Three glazed door leaves, about 136 kg together, fold and roll to one side by hand. Their travel ends when an acetal guide roller, 22.4 mm in diameter and 7 mm tall, meets a stop inside the head's track, and this stop has to be soft. A 6 mm steel pin crosses the 23 mm wide track to hold it. The track's floor is 13 mm above the pin's axis, the leaves pass 12 mm below it, and the roller occupies the height from 2 mm below to 5 mm above it. The 2,000 pieces a year must stand outdoor temperatures and damp.

An upright roller meeting a bare steel cross pin would take the whole blow at a point. A thick rubber sleeve on the pin spreads and softens it, and it is the simplest shape that the pin can hold.

EPDM suits the outdoor air. The piece is cut from tube with a 6 mm bore and a 15 mm outside diameter, so 4.5 mm of rubber stands between roller and pin. The radius of 7.5 mm covers the roller's full height and still leaves 4.5 mm to the passing leaves and 5.5 mm to the track's floor.

The length is 22 mm. That fills the track but for 0.5 mm at each end, so the sleeve can't wander along the pin, and the roller meets rubber wherever it runs. Being round, the sleeve can also turn on the pin and show a fresh side.

CAD program (CadQuery, mm):

```python
"""Buffer."""

import cadquery as cq

BUFFER_D = 15
BUFFER_L = 22
BUFFER_PIN_D = 6

result = (
    cq.Workplane("XY")
    .circle(BUFFER_D / 2)
    .circle(BUFFER_PIN_D / 2)
    .extrude(BUFFER_L)
)
```
